- Closes a lamp slot in the nose of a small unmanned boat and lets the light of an LED strip out.
- The slot is cut level through a formed plastic wall, 5 mm thick on average, that curves both ways. It is 9 mm high and 86 mm long outside. A disc cutter leaves its ends rounded, so that inside it is only about 78 mm long. The wall bulges about 2 mm between the slot's ends.
- The strip, 80 x 10 x 3 mm, is taped on behind and needs a flat seat.
- Spray, rain and sun outside; the space behind must stay dry.
- Nothing may stand out from the nose, where ropes and twigs slide past.
- It can be fitted from inside only. Ten a year.

A pane pushed in from behind needs a shoulder to seal on, so the window is a pane on a flange, in one piece.

The pane is 8.6 mm high, for 0.2 mm of play above and below. It is 10 mm shorter than the slot's outside length, or it would foul the ends, which close in towards the inside. Its front follows the nose and ends 0.1 mm under the surface where the wall is 5 mm thick. But the flange seats on the wall's inside, so a wall that is formed 10% thin, at 4.5 mm, leaves the pane 0.4 mm proud. The short pane also leaves a notch at each end, about 5 mm wide outside and as deep as the wall, where a twig can catch. So once the window is glued in, the notches are filled with adhesive from outside, against the flange, and pane and filling are sanded flush with the nose. A wall that is formed 10% thick, at 5.5 mm, leaves the pane 0.6 mm under the surface instead; there the filling is sloped down to it.

The flange is 16 mm high and 3 mm longer than the slot. That gives about 3.5 mm of glued land above and below and 5 mm at the ends. Its front copies the wall's inner face, and its back is flat for the LED strip.

Two doubly curved faces at ten a year call for printing. Resin is chosen because it can be smoked and still pass light. Bare printed resin yellows and turns brittle in the sun, so the pane's front gets a UV-blocking clear lacquer after it is sanded, with the nose masked round it. Ropes and twigs wear the lacquer, so it is renewed when it is scuffed.

The part in CadQuery (millimetres):

```python
"""Port window, drawn in its place on the boat: the bow points to -y, port is +x, up is +z, and the keels stand on z = 0.
The nose is the front of the canopy, which is the upper shell of the boat's body; the belly is the lower one."""

import math
import cadquery as cq

WALL = 5
GLUE = 0.1
RAISED_DRAFT = math.tan(math.radians(3))
BODY_Y = -30  # the middle of its plan
BODY_PLAN = [(0, -420), (60, -420), (115, -413), (152, -390), (173, -345), (200, -305), (243, -272), (281, -228), (307, -170), (316, -100), (316, -20),
             (316, 70),
             (316, 150), (316, 220), (297, 282), (242, 322), (165, 348), (85, 360), (0, 362)]  # control polygon of the port half
CROWN = [(-430, 430), (-340, 436), (-250, 439), (-140, 443), (-40, 442), (60, 429), (190, 390), (285, 357), (380, 334)]  # y, height on the centre plane
CAMBER_HALF, CAMBER_FULL = 345, (2.1, 1.15)  # its sections lie between an ellipse and a parabola
RIM_NOSE, RIM_SIDE, RIM_TAIL = 354, 259, 310  # the canopy's lower edge
ARCH = [(0, 1), (100, 0.97), (165, 0.8), (215, 0.4), (255, 0.08), (282, 0), (340, 0)]  # x, share of the rim's rise
BODY_LAP = 12
CANOPY_ROUND = [(-430, 56), (-380, 56), (-200, 40), (0, 24), (380, 24)]  # y, width of its rounded edge
SLOT_Z = 376
SLOT_HIGH = 9
SLOT_INNER = 13
SLOT_OUTER = 99


def curve(table):
    """A smooth function through the pairs of a table, which never overshoots them."""
    xs, vs = zip(*table)
    rates = [(v - u) / (b - a) for a, b, u, v in zip(xs, xs[1:], vs, vs[1:])]
    slopes = [rates[0], *(2 * p * q / (p + q) if p * q > 0 else 0 for p, q in zip(rates, rates[1:])), rates[-1]]

    def value(x):
        k = min(max(sum(a <= x for a in xs) - 1, 0), len(rates) - 1)
        h = xs[k + 1] - xs[k]
        t = (x - xs[k]) / h
        return (1 + 2 * t) * (1 - t) ** 2 * vs[k] + t * (1 - t) ** 2 * h * slopes[k] + t * t * (3 - 2 * t) * vs[k + 1] + t * t * (t - 1) * h * slopes[k + 1]

    return value


def lifted(surface, t, s, by):
    """The point of a surface at t (anticlockwise round it) and s (from its middle to its rim), moved along the normal that points up in the middle."""
    round_it = cq.Vector(surface(t + 1e-3, s)) - cq.Vector(surface(t - 1e-3, s))
    out = cq.Vector(surface(t, s + 1e-3)) - cq.Vector(surface(t, s - 1e-3))
    return cq.Vector(surface(t, s)) + out.normalized().cross(round_it.normalized()).normalized() * by


def evenly(surface, spots, first, last, count):
    """Values of s at even steps over a surface, as measured at some values of t: a loft through uneven rings bulges."""
    fine = [first + (last - first) * k / 120 for k in range(121)]
    run = [0]
    for a, b in zip(fine, fine[1:]):
        run.append(run[-1] + sum(math.dist(surface(t, a), surface(t, b)) for t in spots))
    along = curve(list(zip(run, fine)))
    return [along(run[-1] * k / count) for k in range(count + 1)]


PLAN_POINTS = BODY_PLAN + [(-x, y) for x, y in BODY_PLAN[-2:0:-1]]
crown, arch, canopy_round = map(curve, (CROWN, ARCH, CANOPY_ROUND))


def plan(t, inset=0):
    """The body's outline from above, a B-spline that starts at the nose."""
    k, u = math.floor(t), t % 1
    near = [PLAN_POINTS[(k + i) % len(PLAN_POINTS)] for i in (-1, 0, 1, 2)]
    x, y, dx, dy = (sum(w * p[i] for w, p in zip(weights, near)) / 6 for weights in (
        ((1 - u) ** 3, 3 * u ** 3 - 6 * u * u + 4, -3 * u ** 3 + 3 * u * u + 3 * u + 1, u ** 3),
        (-(1 - u) ** 2, 3 * u * u - 4 * u, -3 * u * u + 2 * u + 1, u * u)) for i in (0, 1))
    return x - inset * dy / math.hypot(dx, dy), y + inset * dx / math.hypot(dx, dy)


def rim(x, y):
    """The height of the canopy's lower edge."""
    aft = (y - BODY_PLAN[0][1]) / (BODY_PLAN[-1][1] - BODY_PLAN[0][1])
    return RIM_SIDE + (RIM_NOSE + (RIM_TAIL - RIM_NOSE) * aft - RIM_SIDE) * arch(abs(x))


def dome(x, y):
    """The height of the canopy, before its edge is rounded."""
    return RIM_SIDE + BODY_LAP + (crown(y) - RIM_SIDE - BODY_LAP) * (1 - (abs(x) / CAMBER_HALF) ** CAMBER_FULL[0]) ** (1 / CAMBER_FULL[1])


def body_surface(t, s):
    """The canopy: s runs to 1 over the top, to 2 round the edge, and to 3 along the lap."""
    along = max(s - 2, 0) * BODY_LAP
    x, y = plan(t, (BODY_LAP - along) * RAISED_DRAFT)
    knee = 1 - canopy_round(y) / math.hypot(x, y - BODY_Y)
    turn = min(max(s - 1, 0), 1) * math.pi / 2
    share = 0.12 + (knee - 0.12) * min(s, 1) + (1 - knee) * math.sin(turn)
    x, y = x * share, BODY_Y + (y - BODY_Y) * share
    edge = rim(x, y) + BODY_LAP - along
    return x, y, edge + (dome(x, y) - edge) * math.cos(turn)


def rounded_edge(by):
    """The canopy's rounded edge, so far outside its outer face: a loft through a band of rings."""
    count = 3 * len(PLAN_POINTS)

    def ring(s):
        points = [lifted(body_surface, i / 3, s, by) for i in range(count)]
        return cq.Wire.assembleEdges([cq.Edge.makeSpline(points, periodic=True, parameters=list(range(count + 1)))])

    rings = [ring(s) for s in evenly(body_surface, range(0, len(BODY_PLAN), 3), 1, 2, 10)]
    return cq.Workplane(obj=cq.Solid.makeLoft(rings)).faces("%BSPLINE").val()


BODY_STARTS = [(t, s / 6) for t in range(len(PLAN_POINTS)) for s in range(1, 17)]


def on_nose(x, z):
    """The point where a line along y meets the nose."""
    near = (x, BODY_PLAN[0][1], z)
    t, s = min(BODY_STARTS, key=lambda start: math.dist(body_surface(*start), near))
    for _ in range(12):
        here, beside, beyond = body_surface(t, s), body_surface(t + 1e-4, s), body_surface(t, s + 1e-4)
        (a, b, e), (c, d, f) = ((beside[k] - here[k], beyond[k] - here[k], near[k] - here[k]) for k in (0, 2))
        t, s = t + 1e-4 * (e * d - b * f) / (a * d - b * c), s + 1e-4 * (a * f - e * c) / (a * d - b * c)
    return cq.Vector(body_surface(t, s))


UP = (0, 0, 1)
SLOT_ENDS = [on_nose(x, SLOT_Z) for x in (SLOT_INNER, SLOT_OUTER)]
SLOT_FRAME = cq.Plane((SLOT_ENDS[0] + SLOT_ENDS[1]) * 0.5, SLOT_ENDS[1] - SLOT_ENDS[0], UP)  # on the port slot's chord; its y points inboard
SLOT_LONG = (SLOT_ENDS[1] - SLOT_ENDS[0]).Length
WINDOW_BACK = WALL + 5


def block(length, high, by):
    """A block behind the slot, whose front follows the canopy."""
    return (
        cq.Workplane(SLOT_FRAME)
        .center(0, WINDOW_BACK - 20 / 2)
        .box(length, 20, high)
        .split(rounded_edge(by))
        .solids(">Y")
    )


def make_port_window():
    """Fills a nose slot from inside, on a flange. Once it is glued in, the notches at the pane's ends are filled, all is sanded flush, and the pane is lacquered."""
    pane = block(SLOT_LONG - 10, SLOT_HIGH - 0.4, -GLUE)
    window = block(SLOT_LONG + 3, SLOT_HIGH + 7, -WALL - GLUE)
    return window.union(pane)


result = make_port_window()
```
